- Fills the gap between a toothed pulley and the shoulder of a ball screw, and passes on the clamping force.
- Datum: the shoulder. The pulley's hub begins 5 mm from it.
- Screw end: 16 mm diameter. The steel shoulder behind is 20 mm across with a 0.6 mm chamfer.
- Hub: aluminium, 34 mm across, bore 16 mm with a 0.5 mm chamfer and a keyway 5 mm wide.
- An M6 screw in the shaft's end clamps the stack with 9 kN. The joint passes up to 18 N m, helped by a key under the pulley.
- Around it is a bore of 60 mm.
- It turns at up to 2,000 rpm, in a closed, dry housing.
- 180 a year.

The shoulder is the problem: once the chamfers are taken off, only about 60 mm² of it bears. Steel stands the resulting 9,000 / 60 = 150 MPa easily. An aluminium hub set straight on it would touch on even less, about 45 mm², and see some 200 MPa, nearly three quarters of its yield.

So a C45 ring goes between. At 28 mm outside diameter it presses on about 350 mm² of the hub, at 26 MPa. It lies inside the hub's 34 mm face and well clear of the 60 mm bore.

It is turned from bar and faced on both sides to 5 mm. The bore is 16.04 mm, to slide on. It has no keyway, so it goes on before the key. The edges are broken by only 0.3 mm, since a larger chamfer would take bearing area from the shoulder.

The part in FreeCAD (millimetres):

```python
"""Pulley spacer. Steel between the screw's narrow shoulder and the aluminium hub: the end screw's 9 kN press 150 MPa on the one and 26 on the other"""

import FreeCAD as App
import Part
from FreeCAD import Vector

LEAD_IN = 0.5  # ring()'s default chamfer; this part takes SPACER_EDGE instead
PLAY = 0.04
SCREW_END_D = 16
SPACER_D, SPACER_T, SPACER_EDGE = 28, 5, 0.3


def turned(*points):
    """Half section for a revolve about Z, from (diameter, z) or (diameter, z, chamfer)."""
    plain, corners = [Vector(p[0] / 2, 0, p[1]) for p in points], []
    for k, (p, here) in enumerate(zip(points, plain)):
        neighbours = (plain[k - 1], plain[(k + 1) % len(plain)])
        corners += [here + (n - here).normalize() * p[2] for n in neighbours] if len(p) > 2 else [here]
    return Part.Face(Part.makePolygon(corners + corners[:1]))


def ring(bore, outside, h, edge=LEAD_IN):
    return turned((bore, 0, edge), (outside, 0, edge), (outside, h, edge), (bore, h, edge))


spacer = ring(SCREW_END_D + PLAY, SPACER_D, SPACER_T, SPACER_EDGE).revolve(Vector(0, 0, 0), Vector(0, 0, 1), 360)

result = spacer
Part.show(result)
```
